Between a steering servo's motor and its gears lies a deck that sets their axes. Heights count from the case joint, x from the output axis. The deck fits rooms of 38.5 x 18.2 mm centred at x = 11.25, 1.2 deep above the joint and 1.6 below. The cover's 3 mm dowels at x = 5.55, y = ±7.8 and a 1.6 mm key at the far end, its round nose at x = 28.65, locate it; all three end at 0.2, and a 1.6 mm screw rises into each dowel. Four 2 mm case screws rise through ports in the case at x = -6.55 and 29.05, y = ±7.65. At x = 0 it holds a 9 x 2.5 mm bearing, top at 1.2, under 112 N, and a sensor with a 4 mm collar and screw ears at y = ±7, height -5.5. At x = 10.8 sits a 3.6 mm bush (90 N) round a 2 mm pin that starts at 0; a 15.4 mm wheel slides in over the bush from the side at 1.6 to 2.4, before the pin. The 17 mm motor at x = 19.8 lies in a 17.3 mm cradle of the case, whose rim is at -1.6; it has a 4.7 x 1.2 mm boss, M1.6 holes at y = ±5 and a 1.24 mm hole at x = 24.8. Above its 3.84 mm pinion, which ends at 2.85, a 1.5 mm pin starts at 4.0 (20 N), inside the 6.8 mm hub of a gear that runs on the pin from 5.5 up. We need 100,000 a year.

All the axes should come from one tool, so the deck is a single PA6-GF30 moulding with a 1.2 mm plate.

The bearing is sunk in a cup, so its load lies in the plate. Ribs tie the cup to the end skirt and to a pad under the bush. Two bosses beside the cup reach down to the sensor's ears.

The motor's boss enters a 4.74 mm pilot, 0.04 mm loose. A 1.2 mm peg lets the motor in one way round only, and two clearance holes take its screws.

The pin has to stand above the turning pinion, so a tower rises to 5.4. It is hollow to 3.2 and grips the pin over 1.4 mm: 20 / (1.5 x 1.4) = 9.5 MPa. Its side toward the bush is cut away, so the wheel slides in underneath and meets the pinion.

Slots 0.02 mm wider than the cover's dowels and key locate the deck. The outline itself has 0.1 mm a side, so it never competes with them.

The model, in build123d:

```python
"""Deck. Here x counts from the middle of the case, so the output axis lies at x = -11.25; z = 0 is the case joint."""

import math
from collections import namedtuple
from build123d import *

CASE_L = 40.5
CASE_W = 20.2
CORNER_R = 2
RIM = 1  # wall of the cover and rim of the middle case
ROOM_L = CASE_L - 2 * RIM
ROOM_W = CASE_W - 2 * RIM
ROOM_R = 1.6
SPIGOT_PLAY = 0.2  # of the deck in that room
DRAFT = 0.6
LEAD_IN = 0.3  # on seats and spigots
EDGE_BREAK = 0.1  # off the radius of the motor peg's tip
Gear = namedtuple("Gear", "module teeth shift thinned")  # thinned: taken off each tooth for backlash
MOTOR_PINION, WHEEL_1 = Gear(0.3, 10, 0.4, 0.01), Gear(0.3, 50, -0.4, 0.05)
PINION_3, OUTPUT_WHEEL = Gear(0.4, 16, 0.5, 0.01), Gear(0.4, 38, -0.5, 0.04)
WHEEL_1_T = 0.8
WHEEL_GAP = 0.35  # between wheels that pass over each other
WALL_GAP = 0.25  # between a wheel and a moulding or a shaft
END_PLAY = 0.1  # over the gears on a pin, and as much again under them
MIDDLE_PIN_L = 11
END_PIN_D = 1.5
END_PIN_L = 7
END_PIN_GRIP = 0.01  # holds it upright while the gears go on; more would split the tower's nose
BUSH_D = 3.6  # knurled; the knurl is drawn plain
BUSH_FLANGE_T = 0.35
BUSH_SEAT_D = BUSH_D - 0.04
HUB_2_H = 4.3
HUB_2_WEB = 1.3


def pitch_d(gear):
    return gear.module * gear.teeth


def tip_d(gear):
    return gear.module * (gear.teeth + 2 + 2 * gear.shift)


OUTPUT_FROM_END = 9
OUTPUT_X = OUTPUT_FROM_END - CASE_L / 2
MIDDLE_X = OUTPUT_X + (pitch_d(PINION_3) + pitch_d(OUTPUT_WHEEL)) / 2
MOTOR_X = MIDDLE_X + (pitch_d(MOTOR_PINION) + pitch_d(WHEEL_1)) / 2
DECK_T = 1.2
GEAR_1_Z = DECK_T + BUSH_FLANGE_T + END_PLAY / 2
WHEEL_2_Z = GEAR_1_Z + WHEEL_1_T + WHEEL_GAP
TOWER_Z = WHEEL_2_Z + HUB_2_H - HUB_2_WEB - WHEEL_GAP
END_PIN_Z = MIDDLE_PIN_L - END_PIN_L
Bearing = namedtuple("Bearing", "bore d width ring")
LOWER_BEARING = Bearing(5, 9, 2.5, 6)  # MR95
LOWER_BEARING_Z = DECK_T - LOWER_BEARING.width  # sunk in the deck, so that its load lies in the plate
MOULDED_SEAT_FIT = 0.05  # tight on the outer rings
RING_RELIEF = 0.2  # keeps a shoulder off the other ring
Screw = namedtuple("Screw", "d pitch length head high pilot clear")
CASE_SCREW = Screw(2, 0.6, 22, 3, 0.6, 1.7, 2.2)
SMALL_SCREW = Screw(1.6, 0.5, 5, 2.4, 0.5, 1.35, 1.7)
MOTOR_SCREW = Screw(1.6, 0.35, 2.5, 2.4, 0.5, 1.25, 1.7)  # a machine screw
CASE_SCREW_PITCH = (35.6, 15.3)
CASE_BOSS_R = 2.1
DECK_SCREW_X = -5.7
DECK_SCREW_Y = 7.8
DECK_BOSS_R = 1.5
DOWEL_Z = 0.2  # their lower ends
DOWEL_PLAY = 0.02
KEY_W = 1.6
KEY_X = 18.2
CRADLE_PLAY = 0.3  # on the diameter, filled with heat paste; the deck alone locates the motor
TOP_REBATE = 1.6
SKIRT_T = 1.2
SKIRT_GAP = (-8, 14)  # no skirt between these, beside the screw heads and the motor
DOWEL_PAD_D = 5  # under each side dowel, for its screw's head
DOWEL_PAD_Z = DOWEL_Z - DECK_T
CUP_D = 11.8  # the lower bearing's cup
CUP_FLOOR = 0.9
CUP_Z = LOWER_BEARING_Z - RING_RELIEF - CUP_FLOOR
DECK_RIB_W = 1.2
TOWER_D = 6.4
TOWER_NOSE_D = 4  # over wheel 1 it lies within the motor's pilot, whose ring stays closed
PINION_ROOM_D = 4.3
PINION_ROOM_Z = 3.2
WHEEL_1_WAY = tip_d(WHEEL_1) + 2 * WALL_GAP  # wheel 1 slides in from the side, under the tower
PIN_PAD_D = 5
MOTOR_PILOT_PLAY = 0.04
MOTOR_PEG = (1.2, 0.7)  # lets the motor in one way round only: diameter, length
POT_PILOT_PLAY = 0.2
POT_BOSS_D = 3.4
POT_PILOT_Z = 0.2
MOTOR_D = 17
MOTOR_BOSS_D = 4.7
MOTOR_HOLE_R = 5  # in its face: two tapped holes across the case, and a plain one for the peg
POT_Z = CUP_Z - 0.1  # clear of the cup, so that its ears clamp on their bosses
POT_COLLAR_D = 4
POT_EAR_Y = 7
POT_EAR_DROP = 3
ON_BASE = (Align.CENTER, Align.CENTER, Align.MIN)
HANGING = (Align.CENTER, Align.CENTER, Align.MAX)


def level(z):
    return Plane.XY.offset(z)


def top_edges(builder):
    return builder.edges().group_by(Axis.Z)[-1]


def bottom_edges(builder):
    return builder.edges().group_by(Axis.Z)[0]


def turned(points):
    """The half section of a turned piece, from (diameter, z) corners."""
    with BuildSketch(Plane.XZ) as section:
        with BuildLine():
            Polyline(*[(d / 2, z) for d, z in points], close=True)
        make_face()
    return section.sketch


def corners(radius):
    """Four blocks that reach from the case screws out past the corners, rounded about the screws."""
    reach = 2 * radius + CORNER_R
    with BuildSketch() as blocks:
        with GridLocations(CASE_SCREW_PITCH[0] + reach - 2 * radius, CASE_SCREW_PITCH[1] + reach - 2 * radius, 2, 2):
            RectangleRounded(reach, reach, radius)
    return blocks.sketch


def beside_walls(wide):
    """Two slots that reach from the deck screws out through the long walls."""
    with BuildSketch() as slots:
        with Locations((DECK_SCREW_X, 0)):
            with GridLocations(0, ROOM_W, 1, 2):
                SlotCenterToCenter(ROOM_W - 2 * DECK_SCREW_Y, wide, rotation=90)
    return slots.sketch


def end_key(wide):
    """A slot that reaches out through the far end wall."""
    with BuildSketch() as slot:
        SlotCenterPoint((ROOM_L / 2, 0), (KEY_X, 0), wide)
    return slot.sketch


def bearing_seat(bearing, way_d, way_l):
    """The room for an outer ring from z = 0 up: lead-in, seat, a relief that clears the inner ring, and the way on through the wall."""
    seat, relief, floor = bearing.d - MOULDED_SEAT_FIT, (bearing.d + bearing.ring) / 2, bearing.width
    with BuildPart() as room:
        revolve(turned([(0, 0), (seat + 2 * LEAD_IN, 0), (seat, LEAD_IN), (seat, floor), (relief, floor), (relief, floor + RING_RELIEF),
                        (way_d, floor + RING_RELIEF), (way_d, way_l), (0, way_l)]), Axis.Z)
    return room.part


def pilot_holes(screw, places, mouth_z, top_z):
    """Cored holes with a lead-in; each has its size half way up."""
    taper = (top_z - mouth_z) / 2 * math.tan(math.radians(DRAFT))
    with BuildPart() as holes:
        with Locations(*[(x, y, mouth_z) for x, y in places]):
            Cone(screw.pilot / 2 + taper, screw.pilot / 2 - taper, top_z - mouth_z, align=ON_BASE)
            Cone(screw.d / 2, screw.pilot / 2, LEAD_IN, align=ON_BASE)
    return holes.part


POT_SCREWS = [(OUTPUT_X, side * POT_EAR_Y) for side in (-1, 1)]
MOTOR_SCREWS = [(MOTOR_X, side * MOTOR_HOLE_R) for side in (-1, 1)]


def deck_hollows():
    """What the deck leaves free from below: the motor's pilot, and the pinion's room, which is open toward wheel 1."""
    with BuildPart() as hollows:
        with Locations((MOTOR_X, 0)):
            Cylinder(PINION_ROOM_D / 2, PINION_ROOM_Z, align=ON_BASE)
            Cylinder((MOTOR_BOSS_D + MOTOR_PILOT_PLAY) / 2, DECK_T, align=ON_BASE)
    return hollows.part


outline = (ROOM_L - SPIGOT_PLAY, ROOM_W - SPIGOT_PLAY)
with BuildPart() as tower:  # it carries the end pin over the motor's pinion
    with BuildSketch(level(DECK_T)):
        with Locations((MOTOR_X, 0)):
            Circle(TOWER_D / 2)
        with Locations((MIDDLE_X, 0)):
            Rectangle(WHEEL_1_WAY, CASE_W, mode=Mode.SUBTRACT)
    extrude(amount=TOWER_Z - DECK_T, taper=DRAFT)
    with BuildSketch(level(PINION_ROOM_Z)):
        with Locations((MOTOR_X, 0)):
            Circle(TOWER_NOSE_D / 2)
    extrude(amount=TOWER_Z - PINION_ROOM_Z, taper=DRAFT)

with BuildPart() as deck:
    with BuildSketch(level(-TOP_REBATE)):
        RectangleRounded(*outline, ROOM_R)
    extrude(amount=TOP_REBATE + DECK_T)
    chamfer(top_edges(deck) + bottom_edges(deck), LEAD_IN)
    with BuildSketch(level(-TOP_REBATE)):  # leaves a skirt at each end, with pads on the screw ports
        Rectangle(outline[0] - 2 * SKIRT_T, outline[1] - 2 * SKIRT_T)
        add(corners(CASE_BOSS_R), mode=Mode.SUBTRACT)
        with Locations((sum(SKIRT_GAP) / 2, 0)):
            Rectangle(SKIRT_GAP[1] - SKIRT_GAP[0], CASE_W)
    extrude(amount=TOP_REBATE, mode=Mode.SUBTRACT)
    with BuildSketch():  # a pad on the cradle carries the middle pin's end
        with Locations((MIDDLE_X, 0)):
            Circle(PIN_PAD_D / 2)
        with Locations((MOTOR_X, 0)):
            Circle((MOTOR_D + CRADLE_PLAY) / 2, mode=Mode.SUBTRACT)
    extrude(amount=-TOP_REBATE)
    with BuildSketch():
        add(beside_walls(DOWEL_PAD_D))
        Rectangle(*outline, mode=Mode.INTERSECT)
    extrude(amount=DOWEL_PAD_Z)
    with BuildSketch():  # ribs tie the bearing's cup to the end skirt and to the middle pin's pad
        with Locations(((MIDDLE_X - PIN_PAD_D / 4 + SKIRT_T / 2 - outline[0] / 2) / 2, 0)):
            Rectangle(MIDDLE_X - PIN_PAD_D / 4 - SKIRT_T / 2 + outline[0] / 2, DECK_RIB_W)
    extrude(amount=-TOP_REBATE)
    with BuildSketch(level(CUP_Z)):
        with Locations((OUTPUT_X, 0)):
            Circle(CUP_D / 2)
    extrude(amount=-CUP_Z, taper=-DRAFT)
    with BuildSketch(level(POT_Z - POT_EAR_DROP)):  # these bosses tie it to the sides
        with Locations(*POT_SCREWS):
            Circle(POT_BOSS_D / 2)
    extrude(amount=POT_EAR_DROP - POT_Z, taper=-DRAFT)
    with Locations((MOTOR_X + MOTOR_HOLE_R, 0)):
        Cone(MOTOR_PEG[0] / 2 - EDGE_BREAK, MOTOR_PEG[0] / 2, MOTOR_PEG[1], align=HANGING)
    add(tower.part)

    add(deck_hollows(), mode=Mode.SUBTRACT)
    with Locations(Location((OUTPUT_X, 0, DECK_T), (180, 0, 0))):
        add(bearing_seat(LOWER_BEARING, POT_COLLAR_D + POT_PILOT_PLAY, DECK_T - CUP_Z), mode=Mode.SUBTRACT)
    with Locations((MOTOR_X, 0, END_PIN_Z)):
        Cylinder((END_PIN_D - END_PIN_GRIP) / 2, END_PIN_L, align=ON_BASE, mode=Mode.SUBTRACT)
    with Locations((MIDDLE_X, 0)):
        Cylinder(BUSH_SEAT_D / 2, DECK_T, align=ON_BASE, mode=Mode.SUBTRACT)
    with Locations(*MOTOR_SCREWS):
        Cylinder(MOTOR_SCREW.clear / 2, DECK_T, align=ON_BASE, mode=Mode.SUBTRACT)
    with BuildSketch(level(DOWEL_Z)):  # seats of the cover's dowels
        add(beside_walls(2 * DECK_BOSS_R + DOWEL_PLAY))
    extrude(amount=DECK_T, mode=Mode.SUBTRACT)
    extrude(end_key(KEY_W + DOWEL_PLAY), amount=TOP_REBATE, both=True, mode=Mode.SUBTRACT)
    extrude(corners(CASE_SCREW.clear / 2), amount=TOP_REBATE, both=True, mode=Mode.SUBTRACT)
    extrude(beside_walls(SMALL_SCREW.clear), amount=DECK_T, both=True, mode=Mode.SUBTRACT)
    add(pilot_holes(SMALL_SCREW, POT_SCREWS, POT_Z - POT_EAR_DROP, POT_PILOT_Z), mode=Mode.SUBTRACT)

result = deck.part
```
